Three M5 studs hold down the hatch of a radio-controlled boat. They stand in the top of a raised coaming formed from ABS, only 2.3 mm thick. We need a part beneath that top to carry their pull to the coaming's walls.

With x from the centreline and y forward from the stern datum:

- Studs: (56, 375), (-56, 375) and (0, 565), heads below.
- Hatch opening, half outline: (40, 372), (65, 402), (60, 500), (44, 553), mirrored, corners R15. It must stay clear for the battery.
- Coaming's inner wall: y 360 to 584, half width 71 at y 430, with an R1.7 corner under the top. It runs parallel to the hatch outline.

Allow 50 N a stud from the squeezed gasket. The space is damp. Quantity: 300 a year.

Left alone, the 2.3 mm ledge would bend at each stud and relax the gasket between them. A flat ring all round the opening stiffens the whole ledge, not just three spots.

It is laser-cut from 3 mm ABS and solvent-welded to the coaming, which needs the same plastic. Welded together with a 0.1 glue line, the stack is 5.4 thick. Bending stiffness rises with the cube of thickness, so it is about (5.4 / 2.3)³ = 13 times that of the bare sheet.

The inner edge follows the hatch opening exactly and takes nothing from the battery's path. The outer edge stops about 1.6 short of the coaming's wall, which clears the formed corner radius and lets the ring lie flat.

Three 5.5 holes take the studs. The narrowest web to the opening, at the aft holes, is about 7.6 mm.

The part in build123d (millimetres):

```python
"""Coaming doubler. Solvent-welded under the coaming's top, it leads the studs' pull to the coaming's wall."""

from build123d import *

SIDES = (1, -1)  # starboard, port
M5_CLEAR = 5.5
DOUBLER_INSET, DOUBLER_T = 20.5, 3  # under the coaming's top
OPENING = [(40, 372), (65, 402), (60, 500), (44, 553)]  # starboard corners of the hatch opening
OPENING_R = 15
HATCH_AFT, HATCH_FORE, HATCH_W, HATCH_WIDEST, HATCH_AFT_W, HATCH_SHOULDER = 341, 603, 180, 430, 170, (64, 586)
HATCH_AFT_R = 26
HATCH_SHOULDER_R = 55
STUDS = [(56, 375), (-56, 375), (0, 565)]


def mirrored(half):
    return half + [(-x, y) for x, y in half[::-1]]


def hatch_plan(inset, z=0):
    x, y = HATCH_SHOULDER
    with BuildSketch(Plane.XY.offset(z)) as outline:
        with BuildLine():
            Line((-HATCH_AFT_W / 2, HATCH_AFT), (HATCH_AFT_W / 2, HATCH_AFT))
            for s in SIDES:
                ThreePointArc((s * HATCH_AFT_W / 2, HATCH_AFT), (s * HATCH_W / 2, HATCH_WIDEST), (s * x, y))
            ThreePointArc((x, y), (0, HATCH_FORE), (-x, y))
        make_face()
        fillet(outline.vertices().group_by(Axis.Y)[0], HATCH_AFT_R)
        fillet(outline.vertices().group_by(Axis.Y)[-1], HATCH_SHOULDER_R)
        if inset:
            offset(amount=-inset)
    return outline.sketch.face()


def rounded_outline(corners, radius):
    with BuildSketch() as outline:
        Polygon(*corners, align=None)
        fillet(outline.vertices(), radius)
    return outline.sketch.face()


with BuildPart() as ring:
    with BuildSketch():
        add(hatch_plan(DOUBLER_INSET))
        add(rounded_outline(mirrored(OPENING), OPENING_R), mode=Mode.SUBTRACT)
        with Locations(*STUDS):
            Circle(M5_CLEAR / 2, mode=Mode.SUBTRACT)
    extrude(amount=DOUBLER_T)

result = ring.part
```
